This piece joins the stand of a robot arm to the workshop floor. Measured from its centre, eight M16 floor anchors stand on a 500 mm square, at the corners and mid-sides. Four upright square tubes, 80 mm with 3 mm walls, are welded on at the corners of a 295 mm square. Two 10 mm ribs brace each tube outward, in line with its middle, and are welded down between 195.5 and 287.5 mm from the centre lines. The hardest stop of the arm tips the stand with 2.2 kNm. The plinth is 700 mm square, the air carries coolant mist, and 400 are needed a year.

The plate has to carry the tipping moment from the tubes out to the anchors. One row of three anchors pulls with 2,200 / 0.5 = 4.4 kN, 62.5 mm outside the tubes' faces. Across 620 mm of 15 mm plate that bends the steel to about 12 MPa, so mild steel is ample.

At 620 mm square the plate reaches 22.5 mm past the ribs, which leaves room for their end welds, and stays inside the plinth. A 210 mm square window takes out about 5 kg where nothing stands; its edge lies 2.5 mm inside the tubes' inner faces. The anchor holes are 18 mm. A 16 mm hole under each tube lets hot air out during welding. Everything is a flat contour, so one laser program cuts it without tooling.

CAD program (FreeCAD, mm):

```python
"""Floor plate."""

import FreeCAD as App
import Part
from FreeCAD import Vector

CLEAR = {3: 3.4, 4: 4.5, 5: 5.5, 6: 6.6, 8: 9, 16: 18}


def corners(w, h, centre=(0, 0)):
    return [(centre[0] + i * w / 2, centre[1] + j * h / 2) for i, j in ((1, 1), (-1, 1), (-1, -1), (1, -1))]


FLOOR_PLATE, FLOOR_T, FLOOR_WINDOW, ANCHORS = 620, 15, 210, 500
LEG_PITCH = 295
ANCHOR_HOLES = [(i * ANCHORS / 2, j * ANCHORS / 2) for i in (-1, 0, 1) for j in (-1, 0, 1) if i or j]


def oblong(w, h, r, t):
    """A block of thickness t on the XY plane, with its upright edges rounded."""
    block = Part.makeBox(w, h, t, Vector(-w / 2, -h / 2, 0))
    return block.makeFillet(r, [e for e in block.Edges if e.BoundBox.ZLength > t / 2])


def pierced(shape, d, points):
    """Holes through a plate that lies on the XY plane."""
    return shape.cut([Part.makeCylinder(d / 2, 60, Vector(x, y, -30)) for x, y in points])


plate = oblong(FLOOR_PLATE, FLOOR_PLATE, 4, FLOOR_T).cut(oblong(FLOOR_WINDOW, FLOOR_WINDOW, 10, FLOOR_T))
plate = pierced(plate, CLEAR[16], ANCHOR_HOLES)
plate = pierced(plate, 16, corners(LEG_PITCH, LEG_PITCH))  # vents of the legs

result = plate
Part.show(result)
```
